A slow rover rolls on bought airless rubber tyres, 320 mm across, and needs a wheel to carry each. The tyre is stretched into a bed 62 mm wide overall: 127.5 mm in radius over the middle 30 mm, rising to 132 mm at 27 mm from mid-plane, between edges of 136 mm radius. The hub has a 24 mm spigot and a flat flange, 13 mm inboard of the tyre's mid-plane, with five M5 threads on a 44 mm circle. At the ground the wheel takes 118 N upward and 82 N sideways, both doubled in bumps, and drives with up to 14 N m. It works at −10 to +30 °C in wet grit. We build 18 a year.

Eighteen a year won't pay for a mould, and a rim with an undercut bed would need a split one. Sintered PA12 gives the shape in one piece and stays tough in the cold.

The side load governs. Take all of it on one pair of spokes: in a bump, 164 N at 118 mm from the boss is 19.4 N m. Two spokes 9 mm wide and 16 mm deep along the axle have 768 mm³, so the stress is 25 MPa, against some 45 MPa of strength. At 10 mm deep they would see 65 MPa and break.

Five such pairs, with 14 mm between the two spokes, run to an 84 mm boss, one pair in line with each screw. The rim is 3.5 mm thick at its middle, where the spokes meet it.

The bore is 24.5 mm, an easy fit on the spigot. PA12 creeps under screw heads, so the screws need threadlocker.

The model, in OpenSCAD:

```openscad
// Wheel. z = 0 is the tyre's middle plane.

$fn = 360;

CLEAR_5 = 5.5;
HUB_AT = 60;
HUB_FLANGE_T = 8;
HUB_D = 24;
WHEEL_AT = 81;
WHEEL_BORE = HUB_D + 0.5;
WHEEL_PCD = 44;
SPOKES = 5;
SPOKE_W = 9;
SPOKE_GAP = 14;
SPOKE_DEEP = 16;
WHEEL_BOSS_D = 84;
SPOKE_AT = HUB_AT + HUB_FLANGE_T;
RIM_INSIDE = [[124, 16], [130, 31]];  // radius, half width
RIM_BED = [[136, 31], [136, 28], [132, 27], [127.5, 15]];

function both_sides(points) = concat(
    points,
    [for (i = [len(points) - 1 : -1 : 0]) [points[i][0], -points[i][1]]]
);

module rim() {
    rotate_extrude()
        polygon(both_sides(concat(RIM_INSIDE, RIM_BED)));
}

module spokes() {
    intersection() {
        for (i = [0 : SPOKES - 1], side = [-1, 1])
            rotate(i * 360 / SPOKES)
                translate([RIM_INSIDE[0][0] / 2 + 2, side * (SPOKE_GAP + SPOKE_W) / 2])
                    square([RIM_INSIDE[0][0], SPOKE_W], center = true);
        circle(r = RIM_INSIDE[0][0] + 2);
    }
}

module spider() {
    difference() {
        union() {
            spokes();
            circle(d = WHEEL_BOSS_D);
        }
        circle(d = WHEEL_BORE);
        for (i = [0 : SPOKES - 1])
            rotate(i * 360 / SPOKES)
                translate([WHEEL_PCD / 2, 0])
                    circle(d = CLEAR_5);
    }
}

union() {
    rim();
    translate([0, 0, SPOKE_AT - WHEEL_AT])
        linear_extrude(height = SPOKE_DEEP)
            spider();
}
```
